- Where it goes: the outlet of the hollow shaft in a robot's last wrist joint, just before the tool's circuit board.
- What it does: holds four bus wires at the outlet, so that the joint's twist, 175° each way, stays inside the shaft and doesn't work on the board's plugs.
- Outlet, from its end face: a counterbore 10 mm across and 1.5 mm deep, then a smooth 7 mm bore that continues as a long tube.
- Wires: two AWG22 and two AWG26 in one bundle on the axis, about 2.2 mm across.
- Fitting: by hand, from the end face, with no screw or glue.
- Quantity: 1,500 a year.

Wires that twist by 175° need a firm but soft grip, and the plug must hold in a smooth bore without a fastener. A small compression moulding in NBR does both.

The stem is 7.3 mm across and 4.5 mm long. In the 7 mm bore it is squeezed by 0.15 mm all round, which holds it and closes it onto the wires. A 0.5 mm chamfer on the leading end helps it start.

A head 10.3 mm across and 1.5 mm thick fills the counterbore, ends flush with the face and stops the plug from sliding down the tube.

The one 2.2 mm hole runs along the axis, so the bundle turns about its own centre and isn't swung sideways. About 2.5 mm of rubber surrounds it in the stem.

If the hole were closed all round, four wires that fill it would have to be threaded through end first. So each moulding is slit with a knife from the hole to the rim, along its full 6 mm, and the wires are laid in from the side. The outlet then holds the slit shut. The model shows the slit 0.1 mm wide, but the knife takes no rubber away and the mould leaves the slit out.

The model, in build123d:

```python
"""Tool grommet. z runs from the stem's inner end to the head; the outlet's end face is at z = 6."""

from math import hypot
from types import SimpleNamespace as Sizes
from build123d import *

CENTRE_FIT = 0.003  # the pilots of gear and carrier, and the bearing rings that slide into place
RUBBER_FIT = 0.15
LEAD_IN = 0.5
NARROW_RING = Sizes(inner=10, outer=17, read_r=13.48, pairs=32, pole=1.5, reader="iC-MU150")
WIDE_RING = Sizes(inner=20.5, outer=28, read_r=24.27, pairs=64, pole=1.28, reader="iC-MU")
LARGE = Sizes(
    name="Large", peak=207, speed=150,
    gear_size=25, ratio=120, rated=135, gear_limits=(140, 217, 395),  # N m; the gear's average, repeated peak and momentary torque
    barrel_r=60.5, waist_r=59.2, wall=3.5, nose=-60.5, rim_low=35, rim_high=64, blend=2.5,
    crease=((-62, -56), (-32, -44), (2, -32), (34, -40), (62, -62)),
    top=85, cap_r=59.5, cap_wall=2.5, cap_roof=3.2, cap_edge=5, cap_tie=1.4, cap_screw=8,
    port_x=72.5, port_r=59, gap=7.5, land=2,
    spigot_r=56, recess=6, port_circle=49.5, port_m=5, port_screw=16, lock_m=3, port_rings=(16, 41), port_rib=3, port_boss=8, port_floor=(57.8, 60),
    flange_t=7.5, hub_r=38, pilot_r=21, keyhole_d=10, twist=10, flange_circle=30, flange_m=6, flange_screw=16, dowel=(5, 12),
    roller_r=55, roller_w=18, roller_pitch_r=40, roller_d=7, case_circle=50, case_n=12, case_screw=45, unit_screw=20, case_bore_r=33.5,
    gear_r=42.5, gear_w=10, teeth_r=31.75, cup=22, gear_circle=37.5, gear_n=12, gear_m=4, gear_screw=25,
    boss_r=20, boss_bore_r=10, boss_t=5, boss_circle=15, boss_n=8, boss_m=6, boss_screw=16, boss_pin=(4, 10), boss_pins=(17, 4),
    cam_hub=(17, 4), key=Sizes(width=3, length=10, depth=1.8), clip=Sizes(t=1.2, root_r=11.45, width=3, lug=4.4, hole=2, edge=1.7),  # DIN 6885 A and DIN 471
    plate_t=4, cord=1.5, cord_groove=2, seal=(32, 4), bearing="6805", shaft_r=12.5, bearing_r=18.5, bearing_w=7, shoulder_r=14.25, shaft_bore_r=8.5,
    stack_z=4.5, stack=23, end_turns=5.5, stator_bore_r=31.5, stator_rim=2.2, rotor_bore_r=25.5, rear_z=34, retainer_t=1.5,
    sleeve=4, rib=7.5, deck=36, carrier_top=43, carrier_r=55, carrier_screws=(75, 165, 255, 345), carrier_screw=16, wire_notch=(44, 15),
    springs=((0.5, 3), (0.35, 5), (0.15, 4)), brake_newtons=140, friction_r=19, pin_r=36, brake_at=105, wheel_r=19.5, spoke=(8.5, 2.4), motor_ring=WIDE_RING,
    tube_d=15, tube_wall=1, tube_bearing=(21, 4), tube_hub=(9.5, 17.5), tube_circle=13.5,
    post_circle=43, posts=(25, 150, 295), post_m=3, standoff_circle=50, standoffs=(45, 135, 225, 315), standoff=35,
    board_r=54, leads_at=210, leads_slot=12, leads_clear=10, phase_gauge=16,
    terminals=(28, -27), bus_sockets=((34, 10), (0, 15)), fuse_amps=12, phase_amps=10, lead_lengths=(14, 28, 52, 38),
    board_ways={16: 2.5, 20: -2.5}, port_ways={16: 2.8, 20: -3.2},  # where the bus passes, by its power pair's gauge
)
SMALL = Sizes(
    name="Small", peak=34, speed=180,
    gear_size=14, ratio=100, rated=11, gear_limits=(14, 36, 70),
    barrel_r=38, waist_r=37.1, wall=2.7, nose=-46, rim_low=22, rim_high=43, blend=4,
    crease=((-39, -41), (-20, -31), (2, -22), (22, -28.5), (39, -44)),
    top=63, cap_r=37.6, cap_wall=2, cap_roof=2, cap_edge=3, cap_tie=7, cap_screw=6,
    port_x=51, port_r=37, gap=5.5, land=1.5,
    spigot_r=35, recess=5, port_circle=30, port_m=3, port_screw=12, lock_m=2.5, port_rings=(11, 24.5), port_rib=2, port_boss=6, port_floor=(37.3, 37.9),
    flange_t=6, hub_r=22.5, pilot_r=13, keyhole_d=6.8, twist=12, flange_circle=18, flange_m=3, flange_screw=12, dowel=(3, 8),
    roller_r=35, roller_w=12, roller_pitch_r=23.5, roller_d=4, case_circle=31, case_n=6, case_screw=35, unit_screw=12, case_bore_r=19,
    gear_r=25, gear_w=6, teeth_r=17.8, cup=18.5, gear_circle=22, gear_n=6, gear_m=3, gear_screw=16,
    boss_r=11.5, boss_bore_r=5.5, boss_t=3, boss_circle=8.5, boss_n=6, boss_m=4, boss_screw=10, boss_pin=(3, 8), boss_pins=(9.2, 3),
    cam_hub=(10.5, 3), key=Sizes(width=2, length=6, depth=1.2), clip=Sizes(t=1, root_r=6.7, width=2.1, lug=3.5, hole=1.7, edge=1.4),
    plate_t=3, cord=1, cord_groove=1.3, seal=(21, 3), bearing="6802", shaft_r=7.5, bearing_r=12, bearing_w=5, shoulder_r=8.75, shaft_bore_r=4.5,
    stack_z=2, stack=14, end_turns=4, stator_bore_r=17.5, stator_rim=1.6, rotor_bore_r=13, rear_z=20.5, retainer_t=1,
    sleeve=3, rib=6.5, deck=22.5, carrier_top=27, carrier_r=33.5, carrier_screws=(90, 210, 330), carrier_screw=10, wire_notch=(26.5, 14),
    springs=((0.25, 3), (0.3, 3), (0.12, 3)), brake_newtons=40, friction_r=12.5, pin_r=24.5, brake_at=120, wheel_r=12.5, spoke=(5, 1.8), motor_ring=NARROW_RING,
    tube_d=8, tube_wall=0.5, tube_bearing=(12, 3.5), tube_hub=(5.5, 12), tube_circle=8.5,
    post_circle=29.5, posts=(30, 150, 270), post_m=2.5, standoff_circle=29.5, standoffs=(60, 180, 300), standoff=30,
    board_r=33, leads_at=240, leads_slot=10, leads_clear=4, phase_gauge=20,
    terminals=(14.5, -20.5), bus_sockets=((19.5, 8), (12.5, 9)), fuse_amps=5, phase_amps=2, lead_lengths=(11, 27, 30, 30),
    board_ways={20: 0}, port_ways={20: 0},
)
MAGNET_OVERHANG = 2
ROLLER_PILOT = 1.5
SEAL_STOP = 0.6
RUNNING_GAP = 0.8
RETAINER = Sizes(lap=1.5, nip=0.2, circle=5, rim=3.5, m=2.5, screw=6, screws=(60, 180, 300))  # lap and circle count from the bearing's rim
BRAKE_KEY = Sizes(width=2, length=6, depth=1.2, hub=1)  # DIN 6885 A
FRICTION_T = 0.8
WHEEL_T = 1.5
PLATE_T = 0.8
SPRING_HEIGHT = 1
WHEEL_Z, SHAFT_END = 2.5, 10  # above the carrier
RELIEF = 0.9
RELIEF_DEPTH = 0.4
RING_T, READER_T, READ_GAP = 1.5, 0.9, 0.4
OUTPUT_HUB = Sizes(r=12, t=3.6, sleeve=1.2, m=2, screw=4, screws=(165, 255))
LOWER_POST, UPPER_POST, BOARD_T = 11, 8, 1.6
SHIM = Sizes(bore=3, d=6, t=0.3)  # DIN 988, under the lower posts; chosen from 0.1 to 0.5 to set the motor encoder's reading gap
HUB_T = 2.5
BUSH = 1.5
LIP, BUS_HOLE = 1, {16: 3.6, 20: 2.2}  # a grommet's lips, and the hole that grips the four bus wires
for j in (LARGE, SMALL):
    j.face = j.nose - j.gap - j.recess  # the output flange's mating face
    j.roller_top = j.nose + j.roller_w
    j.seat = j.roller_top + j.cup  # the gear case meets the housing here
    j.gear_top = j.seat + j.gear_w
    j.case_face, j.roller_pilot_r = j.roller_top - ROLLER_PILOT, j.roller_pitch_r + 4
    j.preload_z = j.gear_top + SEAL_STOP + j.seal[1] + 0.2
    j.front_z = j.preload_z + SPRING_HEIGHT
    j.front_top = j.front_z + j.bearing_w
    j.front_boss = j.stack_z - MAGNET_OVERHANG - RUNNING_GAP
    j.stack_top = j.stack_z + j.stack
    j.lip_r = j.gear_r - j.stator_rim + 0.6
    j.rear_top = j.rear_z + j.bearing_w
    j.retainer_r, j.retainer_floor = j.bearing_r + RETAINER.circle + RETAINER.rim, j.rear_top - RETAINER.nip
    j.brake_key_z = j.rear_top + BRAKE_KEY.length / 2 + 0.2
    j.cam_r = j.shaft_r - 0.5
    j.cam_start, j.cam_top = j.seat - j.cam_hub[1], j.gear_top - 0.5
    j.key_z = (j.cam_start + j.cam_top) / 2
    j.clip_groove = (j.clip.root_r, j.cam_start - j.clip.t - 0.1, j.cam_start)  # root, from, to
    j.shaft_start = j.clip_groove[1] - j.clip.edge
    j.shaft_end = j.carrier_top + SHAFT_END
    j.tube_pocket = (j.tube_bearing[0] / 2 + CENTRE_FIT, j.shaft_end - j.tube_bearing[1] - SPRING_HEIGHT)  # radius, floor
    j.brake_r = j.shaft_r + 2
    j.encoder_z = j.carrier_top + SHIM.t + LOWER_POST
    j.output_ring_z = j.encoder_z + BOARD_T + READER_T + READ_GAP
    j.board_z = j.encoder_z + BOARD_T + UPPER_POST
    j.carrier_circle = j.case_circle - 1
    j.lock_z = j.recess / 2 + 0.3
    j.tube_start, j.tube_end = j.face + HUB_T, j.board_z - 2 * LIP
    j.board_hole_r = j.tube_d / 2 + 1
    j.wire_x = (j.gear_r + j.sleeve + j.barrel_r - j.wall) / 2 - 0.5
    j.ribs = [(k + 0.5) * 360 / j.case_n for k in range(j.case_n)]
    j.motor_bearing = (2 * j.shaft_r, 2 * j.bearing_r, j.bearing_w)
    j.notch, j.notch_z = 2 * j.lock_m, j.lock_z - j.lock_m
    j.gasket = (j.barrel_r + 0.5, j.barrel_r - j.wall)
    j.friction_bore_r = j.brake_r + 0.25
    j.brake_spring = (j.brake_r + 0.2, j.friction_r - 0.3, *j.springs[0])  # radii, thickness, waves
    j.preload_spring = (j.bearing_r - 1.8, j.bearing_r - 0.2, *j.springs[1])
    j.tube_spring = (j.tube_bearing[0] / 2 - 1, j.tube_bearing[0] / 2 - 0.1, *j.springs[2])
    j.set_z = j.output_ring_z + RING_T + OUTPUT_HUB.t / 2
    j.plate_z = j.carrier_top + WHEEL_Z + WHEEL_T + FRICTION_T
    j.spring_top = j.plate_z + PLATE_T + SPRING_HEIGHT
    j.hub_flats, j.flats_z = 2 * j.brake_r - 1.4, j.plate_z - 0.6
    j.relief = (j.shaft_r - RELIEF_DEPTH, j.spring_top - RELIEF, j.spring_top)
    j.encoder_r = j.motor_ring.outer + 3
    j.port_thread = j.port_screw - j.flange_t + 2.5
    j.case_thread = j.case_screw + j.gear_m - j.roller_w - j.cup + 2
    j.unit_thread = j.unit_screw + j.gear_m - j.roller_w + ROLLER_PILOT + 2
    j.gear_thread = j.gear_screw - j.plate_t - j.gear_w + 1.5
    j.carrier_thread = j.carrier_screw - j.carrier_top + j.deck + 1.5
    j.roller_thread = 2 * j.roller_w / 3
TOOL_GROMMET = 6
KNIFE_SLIT = 0.1  # drawn width; cut after moulding, not part of the mould


def chamfered(corners):
    """Corners (r, z) or (r, z, chamfer) as plain points."""
    points = []
    for k, (r, z, *edge) in enumerate(corners):
        for r1, z1, *_ in (corners[k - 1], corners[(k + 1) % len(corners)]) if edge else ():
            share = edge[0] / hypot(r1 - r, z1 - z)
            points.append((r + (r1 - r) * share, z + (z1 - z) * share))
        points += [] if edge else [(r, z)]
    return points


def half_section(corners):
    """The sketch of a turned piece, on the XZ plane."""
    return Face(Wire.make_polygon([(r, 0, z) for r, z in chamfered(corners)]))


def turned(corners):
    with BuildPart() as piece:
        revolve(half_section(corners), Axis.Z)
    return piece.part


def wire_holes(holes):
    """holes: places (x, y) with their diameters."""
    with BuildSketch() as sketch:
        for at, d in holes:
            with Locations(at):
                Circle(d / 2)
    return sketch.sketch


def tool_grommet_form():
    """It plugs the last wire tube, so that the twist of that joint stays off the tool board's plugs."""
    mouth, head = SMALL.tube_d / 2 - SMALL.tube_wall, TOOL_GROMMET - BUSH
    body = turned([(0, 0), (mouth + RUBBER_FIT, 0, LEAD_IN), (mouth + RUBBER_FIT, head), (mouth + BUSH + RUBBER_FIT, head), (mouth + BUSH + RUBBER_FIT, TOOL_GROMMET), (0, TOOL_GROMMET)])
    return body, wire_holes([((0, 0), BUS_HOLE[20])])


def grommet(body, holes):
    with BuildPart() as piece:
        add(body)
        extrude(holes, body.bounding_box().max.Z, mode=Mode.SUBTRACT)
        Box(10, KNIFE_SLIT, TOOL_GROMMET, align=(Align.MIN, Align.CENTER, Align.MIN), mode=Mode.SUBTRACT)  # from the hole out past the rim, to lay the wires in
    return piece.part


result = grommet(*tool_grommet_form())
```
